Above each side door of a van, the door's rubber seal needs something to press against. Please design that member.

Datum: the inner face of the shut door's skin, at its top edge.

- Ends: two upright hinge plates of 6 mm aluminium, 1,923 mm apart between their faces. Each offers a landing 30 mm deep, starting 14 inboard of the datum, and about 43 high, starting 15 below it.
- Seal: 13 mm wide, centred 7 below the datum, squeezed into the 14 mm between skin and member. It presses with 8 N on every 100 mm.
- The door's frame comes up to 24 below the datum and must pass.

Nothing else hangs on it. Rain can reach its outer side; -20 to 55 °C. 2,000 a year.

The seal's push is small, 154 N in all, but the span is long, so stiffness decides. A box section of 6063-T6, sawn to 1,923 mm and welded to the two hinge plates, gives most of it for little weight.

It is 30 mm deep, the full landing, and 40 mm high with 2 mm walls. Its lower edge is 15 mm below the door skin's top, which gives the seal its seat and leaves 9 mm above the door's frame.

Under the seal's push the middle gives way by 1.1 mm if the ends are held fully, and by 5.7 mm if they can turn. The thin hinge plates lie somewhere between. The seal is squeezed by only a few millimetres, so its grip at mid-span has to be tested with water.

The model, in build123d:

```python
"""Header.

z runs along it from one hinge plate to the other, x points up and y runs through its depth.
The origin is the middle of one end, 5 above the brief's datum and 29 inboard of it.
"""

from build123d import *

DOOR_X0 = -545
DOOR_X1 = 1580
TUBE_WALL = 3
PROFILE = 40
DOOR_TUBE = 30
DOOR_INSET = 92
HINGE_CHEEK_T = 6
HINGE_PLAY = 3
DOOR_WALL = 2
CUT = Mode.SUBTRACT


def tube(w, h, length, wall=TUBE_WALL):
    """Feature: a box section along z, w along x."""
    with BuildSketch() as section:
        RectangleRounded(w, h, wall + 1)
        RectangleRounded(w - 2 * wall, h - 2 * wall, 1, mode=CUT)
    extrude(section.sketch, length)


DOOR_FRAME_X = (DOOR_X0 + DOOR_INSET, DOOR_X1 - DOOR_INSET)
DOOR_FRAME_L = DOOR_FRAME_X[1] - DOOR_FRAME_X[0]
HINGE_IN = HINGE_PLAY + HINGE_CHEEK_T
HEADER_L = DOOR_FRAME_L - 2 * HINGE_IN
w = PROFILE
h = DOOR_TUBE
length = HEADER_L
wall = DOOR_WALL

with BuildPart() as part:
    tube(w, h, length, wall)

result = part.part
```
